- Separates the two box places on a cart shelf and stops a box that slides lengthwise when the cart halts.
- Datum: the front tube's axis, at the middle of the shelf. The back tube's axis is 381 mm behind and 98 mm higher. Both are level, 25 mm in diameter.
- The deck's top falls from 99.5 mm above the datum at the front tube to 66 mm at the back tube.
- Each tube has a 3 mm vent on top, in the plane of this part. This part has to cover both.
- Boxes are 260 mm high. Between them there is room for a partition 25 mm thick.
- Sideways load: 50 N, a 10 kg box at 0.5 g.
- The room's air falls through the shelf; leave it open.
- Two a cart, so 600 a year.

A plate would block the falling air and collect dust, so the partition is one bent rod that passes over the deck.

- 304 rod, 9 mm. With all 50 N at the top of the front leg, its foot sees about 50 x 141.5 / 71.6 mm³ = 99 MPa.
- The bar is level, 154 mm above the datum. That puts its axis about 54 mm above the deck at the front and 88 mm at the back.
- The tubes differ by 98 mm in height, so the legs do too: 141.5 mm in front, 43.5 mm behind. The short leg still keeps 30 mm of straight after its bend.
- Each leg ends on top of its tube. The 9 mm foot covers the 3 mm vent, and the weld round it seals the tube.
- Both bends have a 13.5 mm centre-line radius, one rod diameter inside, for a wire bender.

CAD program (FreeCAD, mm):

```python
"""Divider. The origin is level with the datum and 190.5 mm behind it, midway between the tubes; +Y points to the back."""

import math

import FreeCAD as App
import Part
from FreeCAD import Vector

DEPTH = 406
TUBE = 25
Y = (DEPTH - TUBE) / 2
FRONT_Z, BACK_Z = 216, 314  # stretchers
ROD, ROD_BEND = 9, 13.5
DIVIDER_RISE = 56
R = TUBE / 2
DIVIDER_TOP = BACK_Z + DIVIDER_RISE - FRONT_Z
DIVIDER_PATH = [
    Vector(0, -Y, R),
    Vector(0, -Y, DIVIDER_TOP),
    Vector(0, Y, DIVIDER_TOP),
    Vector(0, Y, BACK_Z - FRONT_Z + R),
]

start, corner1, corner2, end = DIVIDER_PATH
dy = Vector(0, ROD_BEND, 0)
dz = Vector(0, 0, ROD_BEND)
k = 1 - math.sqrt(0.5)  # corner to middle of the bend, per axis, as a share of the radius

path = Part.Wire([
    Part.LineSegment(start, corner1 - dz).toShape(),
    Part.Arc(corner1 - dz, corner1 + (dy - dz) * k, corner1 + dy).toShape(),
    Part.LineSegment(corner1 + dy, corner2 - dy).toShape(),
    Part.Arc(corner2 - dy, corner2 - (dy + dz) * k, corner2 - dz).toShape(),
    Part.LineSegment(corner2 - dz, end).toShape(),
])
profile = Part.Wire([Part.Circle(start, Vector(0, 0, 1), ROD / 2).toShape()])

result = path.makePipeShell([profile], True, False)
Part.show(result)
```
